An energy chain lies in a floor trough and feeds a travelling machine. This part holds the chain's fixed end.

- The trough's floor is two steel ledges, 5 mm thick, with a gap of 135 mm between them. Their tops are 25 mm above the concrete.
- The chain's last link is 80 mm long and lies flat on the ledges. Its floor is 5 mm thick, with two 6.6 mm holes 90 mm apart across the trough, at mid-length of the link.
- Nothing may stand above the ledges, as the link must lie flat.
- Screws can be reached only from above.
- Pull: 300 N along the trough, both ways.
- Grinding dust, indoors.
- 20 a year.

The part has to fill the gap between the ledges and offer two threads, since no nut can be held from below. A piece of S235 flat bar does both: 135 x 80 x 10 mm, sawn, with two M6 threads 90 mm apart on its centre line. It is as long as the link it carries.

It is welded to the ledges along its two 80 mm edges, with its top flush. The welds are laid from above and ground flush too, so the chain lies flat. The 10 mm thickness is set by the thread, not the pull: it gives an M6 screw 10 mm of engagement, where the ledges' own 5 mm would give half. Underneath, 15 mm remain above the concrete, so an M6 x 16 screw can come through by 1 mm. At 300 N the welds and threads are hardly loaded.

CAD program (FreeCAD, mm):

```python
"""Chain anchor. Its top is z = 0, level with the tops of the ledges and 25 above the concrete; x runs across the trough."""

import FreeCAD as App
import Part
from FreeCAD import Vector

TROUGH_W = 275
TROUGH_ANGLE = (70, 130, 5)
CHAIN_END = 80
FLOOR_CHAIN = dict(w=260, h=60, r=215, fixed=5550, moving=4020, sag=(200, 1800), anchor=90)  # the energy chain; only anchor is used here, the distance between the holes in its last link
ANCHOR_PLATE = (TROUGH_W - 2 * TROUGH_ANGLE[0], CHAIN_END, 10)  # it lies flush between the ledges

length, width, thickness = ANCHOR_PLATE
anchor = Part.makeBox(length, width, thickness, Vector(-length / 2, -width / 2, -thickness))
for x in (-FLOOR_CHAIN["anchor"] / 2, FLOOR_CHAIN["anchor"] / 2):
    anchor = anchor.cut(Part.makeCylinder(6 / 2, thickness + 2, Vector(x, 0, -thickness - 1)))

result = anchor
Part.show(result)
```
